- Job: the vessel of a one-person camping pot. It stands on a gas burner and carries a loose lid and a hinge plate with two folding handles.
- Datum: the pot's axis and the underside of its base.
- Contents: at least 0.75 L to the brim. Gas canisters 90 mm in diameter pack inside; a nested pair is 117 mm tall or more.
- Lid: stands on a round edge 2.6 mm thick and 101.9 mm across outside. It must drop in, centre itself with 0.5 to 1 mm of play on diameter, and rest with that edge 119 mm above the datum.
- Hinge plate: curved to a 48 mm radius, 42 mm high, 46 mm round the wall, its middle at 92.5 mm. No holes for it.
- Folded handles lie on the same 48 mm cylinder between 68 and 117 mm.
- Load: 30 N hung from the plate, which pulls outward at its top with 57 N.
- Flame, acid food and metal spoons; no coating.
- At most 90 g and 120 mm wide.
- 30,000 a year.

The mass limit and the ban on coatings lead to bare grade 2 titanium sheet, 0.38 mm thick, which gives about 78 g. At 30,000 a year I deep-draw it in three draws with an anneal, then trim and curl.

The hinge plate fixes the wall at 96 mm outside. That leaves a 95.2 mm bore for the canister. With a height of 123 mm, the pot holds about 0.87 L.

Above the handles, a ledge sloping 10 degrees leads out to a mouth of 102.8 mm bore. The lid's 101.9 mm edge drops in with 0.86 mm of play and rests on the slope.

The rim is rolled outward, 2.6 mm across and through 315 degrees, so its cut edge lies against the wall. It measures 108 mm outside.

A 9 mm bottom corner suits the draw. The floor's middle is raised 1 mm over 56 mm, so the pot stands on a ring.

CAD program (OpenSCAD, mm):

```openscad
// Pot. Drawn cup with a ledge for the lid, shown with its rim rolled.

$fn = 240;

SHEET = 0.38;  // pot and lid
POT_D = 96;  // the bore takes a 90 mm gas canister
POT_H = 123;
RIM_D = 108;
HEEL_R = 9;
LEDGE_DROP = 4;  // from the rim's top to the ledge's outer corner
LEDGE_SLOPE = 10;
LEDGE_R = 1.5;
CURL_D = 2.6;  // rolled edges of pot and lid
CURL_ANGLE = 315;  // rolled shut: the cut edge lies against the wall
FLOOR_STEP_D = 56;  // keeps the floor from rocking
FLOOR_STEP_H = 1;
FLOOR_STEP_RUN = 3;
FLOOR_STEP_R = 3;
POT_R = POT_D / 2;
MOUTH_R = RIM_D / 2 - CURL_D + SHEET;  // outside
LEDGE_Z = POT_H - LEDGE_DROP;

BEND_STEP = 4;  // degrees per facet in the bends of the section
CURL_STEPS = 80;

function unit(v) = v / norm(v);
function reversed(list) = [for (i = [len(list) - 1 : -1 : 0]) list[i]];

// Arc at one corner, on a line set in from the outside line.
function bend(before, corner, after, radius, inset) =
    let (
        u = unit(corner - before),
        v = unit(after - corner),
        turn = atan2(cross(u, v), u * v),
        side = sign(turn),
        setback = radius * tan(abs(turn) / 2),
        center = corner - u * setback + [-u[1], u[0]] * (side * radius),
        first = atan2(u[1], u[0]) - side * 90,
        r = radius - side * inset,
        steps = ceil(abs(turn) / BEND_STEP)
    )
    [for (i = [0 : steps])
        let (a = first + turn * i / steps)
        center + r * [cos(a), sin(a)]];

// Arcs at all inner corners, in order.
function bends(corners, radii, inset) =
    [for (i = [0 : len(radii) - 1])
        each bend(corners[i], corners[i + 1], corners[i + 2], radii[i], inset)];

// Point on the rolled edge, at an angle from the wall over the top.
function curl_point(radius, angle) =
    [RIM_D / 2 - CURL_D / 2 - radius * cos(angle),
     POT_H - CURL_D / 2 + radius * sin(angle)];

function curl(radius) =
    [for (i = [0 : CURL_STEPS]) curl_point(radius, CURL_ANGLE * i / CURL_STEPS)];

step_r = FLOOR_STEP_D / 2;
ledge_foot = LEDGE_Z - (MOUTH_R - POT_R) * tan(LEDGE_SLOPE);
corners = [
    [0, FLOOR_STEP_H],
    [step_r, FLOOR_STEP_H],
    [step_r + FLOOR_STEP_RUN, 0],
    [POT_R, 0],
    [POT_R, ledge_foot],
    [MOUTH_R, LEDGE_Z],
    [MOUTH_R, POT_H - CURL_D / 2]
];
radii = [FLOOR_STEP_R, FLOOR_STEP_R, HEEL_R, LEDGE_R, LEDGE_R + SHEET];
curl_r = CURL_D / 2;

module section() {
    polygon(concat(
        // outside of the wall, from the floor's centre up
        [corners[0]],
        bends(corners, radii, 0),
        // rolled edge
        curl(curl_r - SHEET),
        reversed(curl(curl_r)),
        // inside of the wall, back down to the floor's centre
        reversed(bends(corners, radii, SHEET)),
        [[0, FLOOR_STEP_H + SHEET]]
    ));
}

module pot() {
    rotate_extrude() section();
}

pot();
```
